This link of a collaborative robot joins the elbow's turning output to the housing of the wrist's pitch joint. Datum: centre of the elbow-side face, z toward the wrist, y sideways.

**Elbow side, z = 0**
- Sensor rim 85.4 mm across, with a 64 mm locating recess 3 mm deep.
- Eight M3 screws on a 75 mm circle, the first at +y, enter 6 mm; a 3 mm dowel on that circle, 202.5° from +y toward +x, enters 4 mm.
- Electronics 52 mm across project 15 mm into this part.
- The elbow's housing, 98 mm across, stands still 0.5 mm from this face. Its zero mark, at +x, needs a partner on this part.

**Wrist side**
- Parallel face 94 mm across, centred at y = 142, z = 225.5, with a 62 mm pilot 2 mm high and a 52 mm cable opening.
- Six M3 threads on an 80 mm circle, at ±30°, ±75° and ±100° from +y; a 3 mm dowel at 180°.

**Use**
- Wires pass inside. Their tie bracket needs an M3 thread at y = −12, z = 58.5, facing the elbow.
- 90 N m of bending at the elbow in a hard stop, 57 N m at z = 150.
- People touch it; splashes. 500 a year.

Two parallel faces 142 mm out of line, with wires between them, call for a hollow, cranked link. Sand casting on a core makes it in one piece at 500 a year. A356 is aged to T6 before the seats are machined, and the outside is painted.

The section is a smooth oval that narrows to 58 mm and flares again to the 94 mm wrist face. At the waist the wall is about 6 mm. There, 57 N m gives 57,000 × 29 / 378,000 = 4.4 MPa, so strength is no concern.

At the elbow a 2 mm high ring enters the sensor's recess, and a 56 mm bore clears the electronics by 2 mm all round. The wrist screws pass through 8 mm of metal from wells 6 mm wide, which open in the flare. None lies inside the bend, where a straight driver couldn't reach. A cast boss inside takes the bracket's thread. Flange sealant on both bolted faces keeps splashes from the wires.

The part in build123d (millimetres):

```python
"""Forearm. Here the elbow-side face, the brief's z = 0, lies at z = 75.5."""

import math
from dataclasses import dataclass
from typing import NamedTuple
from build123d import *

J4_SEAM = 75
SEAM_GAP = 0.5
FOREARM_OFFSET = 142
PITCH = {2: 0.4, 2.5: 0.45, 3: 0.5, 4: 0.7, 5: 0.8, 6: 1, 8: 1.25}
CLEARANCE = {2: 2.4, 2.5: 2.9, 3: 3.4, 4: 4.5, 5: 5.5, 6: 6.6, 8: 9}
LEAD_IN = 0.4
SLIP = 0.06
DOWEL_D, DOWEL_L, REAMER_RUN_OUT = 3, 8, 0.6  # dowels are m6 in H7, drawn at their nominal size
BALL_W = 7
SEAL_W = 4
MOUTH_SEAL_H = 2.5
TUBE_BALL_W = 4
SPIGOT_L = 1.5
PILOT_H = 2
SENSOR_RECESS = 3
END_PLATE_T = 9
BOARD_T = 1.6
LOWER_STANDOFF = 7
UPPER_STANDOFF = 8


@dataclass(frozen=True)
class Module:
    """One size of joint. z runs from the barrel's mouth toward its cap."""

    name: str
    gear: int
    pitch_d: float
    boss_d: float  # of the flexspline
    cup_l: float
    cup_pcd: float
    cup_screw: tuple  # thread, length
    cup_screws: int
    ring_d: float  # of the circular spline
    spline_w: float
    ring_screw: tuple
    race_d: float
    roller_d: float
    bearing_w: float
    body_d: float
    bore_d: float  # of the barrel's mouth
    rim_pcd: float
    rim_screw: tuple
    mount_pcd: float
    mount_screw: tuple
    flange_t: float
    pilot_d: float
    hub_pcd: float
    hub_screw: tuple
    output_d: float
    output_t: float
    spoke_w: float
    sensor_t: float
    stator_d: float
    stator_l: float
    rotor_d: float
    brake_l: float
    rated: float
    peak: float

    ring_pcd = property(lambda m: m.ring_d - 8)
    plate_pcd = property(lambda m: m.body_d - 8)
    brake_pcd = property(lambda m: m.stator_d - 6.5)
    hub_d = property(lambda m: m.hub_pcd + m.hub_screw[0] + 6)
    rim_spigot_d = property(lambda m: m.pilot_d + 4)
    bearing_d = property(lambda m: m.bore_d - 2 * MOUTH_SEAL_H)
    bearing_bore = property(lambda m: m.pitch_d + 4)
    relief_d = property(lambda m: m.bore_d - 1.5)
    flange_d = property(lambda m: m.bearing_d - 1)
    link_bore = property(lambda m: m.pilot_d - 8)
    web_bore = property(lambda m: m.body_d + 2)
    z_gauges = property(lambda m: SENSOR_RECESS - SEAM_GAP)
    z_output = property(lambda m: m.sensor_t - SEAM_GAP)
    z_spokes = property(lambda m: m.z_output - 3)
    z_rim = property(lambda m: m.z_spokes - SPIGOT_L)
    z_relief = property(lambda m: m.z_rim + 1 + SEAL_W)
    z_bearing = property(lambda m: m.z_spokes + m.ring_screw[0] + 1)
    z_bearing_end = property(lambda m: m.z_bearing + m.bearing_w)
    z_gear = property(lambda m: m.z_bearing_end + PILOT_H + 0.5)
    z_cup = property(lambda m: m.z_output + m.output_t)
    z_motor = property(lambda m: m.z_cup + m.cup_l)
    z_spline = property(lambda m: m.z_motor - m.spline_w)
    z_flange = property(lambda m: m.z_motor - PILOT_H)
    z_seat = property(lambda m: m.z_flange + m.flange_t)
    z_web = property(lambda m: m.z_seat + m.mount_screw[1] - m.flange_t - 1)
    z_front_ball = property(lambda m: m.z_motor + SEAL_W + 1.5)
    z_stator = property(lambda m: m.z_front_ball + BALL_W + 2.5)
    z_plate = property(lambda m: m.z_stator + m.stator_l + 2)
    z_rear_ball = property(lambda m: m.z_plate - 1)
    z_brake = property(lambda m: m.z_plate + END_PLATE_T)
    z_encoder = property(lambda m: m.z_brake + m.brake_l)
    z_tube_ball = property(lambda m: m.z_encoder - TUBE_BALL_W)
    z_reading = property(lambda m: m.z_encoder + LOWER_STANDOFF)
    z_drive = property(lambda m: m.z_reading + BOARD_T + UPPER_STANDOFF)
    z_top = property(lambda m: m.z_drive + BOARD_T)


SMALL = Module(
    "small", gear=17, pitch_d=43, boss_d=27, cup_l=26.5, cup_pcd=22, cup_screw=(3, 8), cup_screws=12, ring_d=62, spline_w=6.5,
    ring_screw=(3, 35), race_d=64.5, roller_d=2.5, bearing_w=8, body_d=66, bore_d=86, rim_pcd=75, rim_screw=(3, 25),
    mount_pcd=74, mount_screw=(3, 14), flange_t=7, pilot_d=64, hub_pcd=34, hub_screw=(3, 8), output_d=40, output_t=4,
    spoke_w=10, sensor_t=10, stator_d=50, stator_l=20, rotor_d=35, brake_l=12, rated=39, peak=70)
MARK_D, MARK_DEPTH, MARK_FROM_SEAM, MARK_ANGLE = 2, 0.6, 2.5, 90  # zero marks on both sides of a joint's seam
FOREARM_END, FOREARM_END_D, FOREARM_PCD, FOREARM_PILOT_D, FOREARM_BORE, FOREARM_GRIP = 301, 94, 80, 62, 52, 8
FOREARM_SCREW, FOREARM_WELL_D, FOREARM_WELL_L = (3, 16), 6, 22
FOREARM_SCREW_ANGLES = (-150, -105, -80, 80, 105, 150)  # none inside the bend, where no straight driver reaches
FOREARM_ROOT = J4_SEAM + SEAM_GAP
FOREARM_ROWS = (
    (-49, FOREARM_ROOT, 49, FOREARM_ROOT, 98), (-46, 100, 49, 91, 95), (-34, 127, 56, 110, 85), (-9, 157, 75, 136, 73),
    (23, 185, 100, 164, 64), (58, 211, 128, 192, 59), (93, 234, 157, 219, 58), (107, 257, 174, 252, 63),
    (107, 274, 177, 273, 69), (100, 285, 184, 285, 84), (96, 293, 188, 293, 92), (95, FOREARM_END, 189, FOREARM_END, FOREARM_END_D))
FOREARM_ROOM = (
    (-28, 84, 28, 84, 56), (-35, 103, 39, 96, 74), (-28, 126, 49, 112, 73), (-3, 155, 69, 138, 62), (29, 183, 94, 166, 53),
    (64, 209, 122, 194, 48), (99, 233, 151, 221, 47), (113, 256, 168, 252, 51), (116, 276, 168, 276, 52), (116, 294, 168, 294, 52))


class Holes(NamedTuple):
    """Like holes. Each place lies on the face, with z out of the metal. kind: drill, flat, ream or tap."""

    places: list
    d: float
    depth: float
    kind: str = "drill"
    above: float = 0  # how far over the place the tool meets metal
    fine: float = 0  # the pitch, if it isn't the coarse one

    @property
    def pitch(self):
        return self.fine or PITCH[self.d]


FLIP = Rot(X=180)


def around(pcd, angles, z=0, down=False):
    return [Rot(Z=a) * Pos(pcd / 2, 0, z) * (FLIP if down else Location()) for a in angles]


def spaced(count, first=0):
    return [first + 360 * k / count for k in range(count)]


def radial(radius, angles, z):
    return [Rot(Z=a) * Pos(radius, 0, z) * Rot(Y=90) for a in angles]


def polar(radius, angle, z=0):
    return Vector(radius * math.cos(math.radians(angle)), radius * math.sin(math.radians(angle)), z)


def frame(origin, z_dir, x_dir):
    return Plane(origin, x_dir=x_dir, z_dir=z_dir).location


EIGHT = spaced(8)


def tap_drill_depth(holes):
    return holes.depth + 3 * holes.pitch


def drill(patterns):
    for h in patterns:
        cuts = [(h.d, h.depth)]
        if h.kind == "tap":
            cuts.append((h.d - h.pitch, tap_drill_depth(h)))
        if h.kind == "ream":
            cuts.append((h.d - 0.2, h.depth + REAMER_RUN_OUT))
        for d, depth in cuts:
            with Locations(*[place * Pos(Z=(h.above - depth) / 2) for place in h.places]):
                Cylinder(d / 2, depth + h.above, mode=Mode.SUBTRACT)


def spin(points, mode=Mode.ADD):
    with BuildSketch(Plane.XZ) as half:
        Polygon(*points, align=None)
    revolve(half.sketch, Axis.Z, mode=mode)


def disc(d, z0, z1, at=Location(), mode=Mode.ADD):
    with Locations(at * Pos(Z=(z0 + z1) / 2)):
        Cylinder(d / 2, z1 - z0, mode=mode)


def rim_dowel(m):
    return around(m.rim_pcd, [202.5], -SEAM_GAP)


def output_face_holes(m):
    """What a link needs to take a torque sensor, in the module's frame."""
    size, length = m.rim_screw
    return [Holes(around(m.rim_pcd, EIGHT, -SEAM_GAP), size, length - m.z_bearing_end - SEAM_GAP + 1, "tap"),
            Holes(rim_dowel(m), DOWEL_D, DOWEL_L / 2, "ream")]


def moved(patterns, place):
    return [h._replace(places=[place * p for p in h.places]) for h in patterns]


def forearm_screw_places():
    """On the face between forearm and pitch housing, z toward the elbow, x along the part's +y."""
    return around(FOREARM_PCD, [180 + a for a in FOREARM_SCREW_ANGLES])


def zero_mark(skin, seam, side):
    """A dimple in the skin, on that side of a joint's seam."""
    ray = (seam * radial(0, [MARK_ANGLE], side * MARK_FROM_SEAM)[0]).z_axis
    radius = min(far for p, _ in skin.find_intersection_points(ray) if (far := (p - ray.position).dot(ray.direction)) > 0)
    return Holes([seam * radial(round(radius, 1), [MARK_ANGLE], side * MARK_FROM_SEAM)[0]], MARK_D, MARK_DEPTH, above=1)


FOREARM_ROOT_FACE = frame((0, 0, J4_SEAM), (0, 0, -1), (0, 1, 0))
FOREARM_BRACKET = frame((0, -12, 134), (0, 0, -1), (0, 1, 0))  # on a cast boss
FOREARM_END_FACE = frame((0, FOREARM_OFFSET, FOREARM_END), (0, 0, -1), (0, 1, 0))


def forearm_plane(row):
    y0, z0, y1, z1, _ = row
    across = Vector(0, y1 - y0, z1 - z0)
    return Plane((0, (y0 + y1) / 2, (z0 + z1) / 2), x_dir=across, z_dir=Vector(1, 0, 0).cross(across))


def forearm_section(row, grow=0):
    a, b = math.dist(row[:2], row[2:4]) / 2 + grow, row[4] / 2 + grow
    points = [Vector(polar(a, angle).X, polar(b, angle).Y) for angle in spaced(16)]
    return forearm_plane(row) * Face(Wire([Edge.make_spline(points, periodic=True, parameters=list(range(17)))]))


def forearm_skin(grow=0):
    with BuildPart() as skin:
        loft([forearm_section(row, grow) for row in FOREARM_ROWS])
    return skin.part


def forearm_room(beyond=3):
    with BuildPart() as room:
        loft([forearm_section(row, -0.5) for row in FOREARM_ROOM])
        disc(SMALL.link_bore, FOREARM_ROOT - beyond, FOREARM_ROOM[0][1])
        disc(FOREARM_BORE, FOREARM_ROOM[-1][1], FOREARM_END + beyond, Pos(Y=FOREARM_OFFSET))
        disc(9, -20, 0, FOREARM_BRACKET, Mode.SUBTRACT)
    return room.part


def forearm_root_holes():
    return moved(output_face_holes(SMALL), FOREARM_ROOT_FACE)


def forearm_end_holes():
    return moved([Holes([place * FLIP for place in forearm_screw_places()], CLEARANCE[FOREARM_SCREW[0]], FOREARM_GRIP + 1),
                  Holes(around(FOREARM_PCD, [180], down=True), DOWEL_D + 0.1, DOWEL_L / 2 + 1)], FOREARM_END_FACE)


def forearm_jig_holes():
    return [Holes([FOREARM_BRACKET], 3, 5, "tap"), zero_mark(forearm_skin(), FOREARM_ROOT_FACE * Pos(Z=-SEAM_GAP), -1)]


def forearm_counterbores():
    """The heads lie deep in the flare; only the small mouths of their wells show."""
    mouths = [place * Pos(Z=FOREARM_GRIP + FOREARM_WELL_L) for place in forearm_screw_places()]
    return moved([Holes(mouths, FOREARM_WELL_D, FOREARM_WELL_L, "flat")], FOREARM_END_FACE)


pilot, nose = (SMALL.pilot_d - SLIP) / 2, FOREARM_ROOT - PILOT_H
with BuildPart() as forearm:
    add(forearm_skin())
    spin([(0, nose), (pilot - LEAD_IN, nose), (pilot, nose + LEAD_IN), (pilot, FOREARM_ROOT + 1), (0, FOREARM_ROOT + 1)])
    add(forearm_room(), mode=Mode.SUBTRACT)
    disc(FOREARM_PILOT_D, -1, PILOT_H + 0.5, FOREARM_END_FACE, Mode.SUBTRACT)
    drill(forearm_root_holes() + forearm_end_holes() + forearm_counterbores() + forearm_jig_holes())

result = forearm.part
```
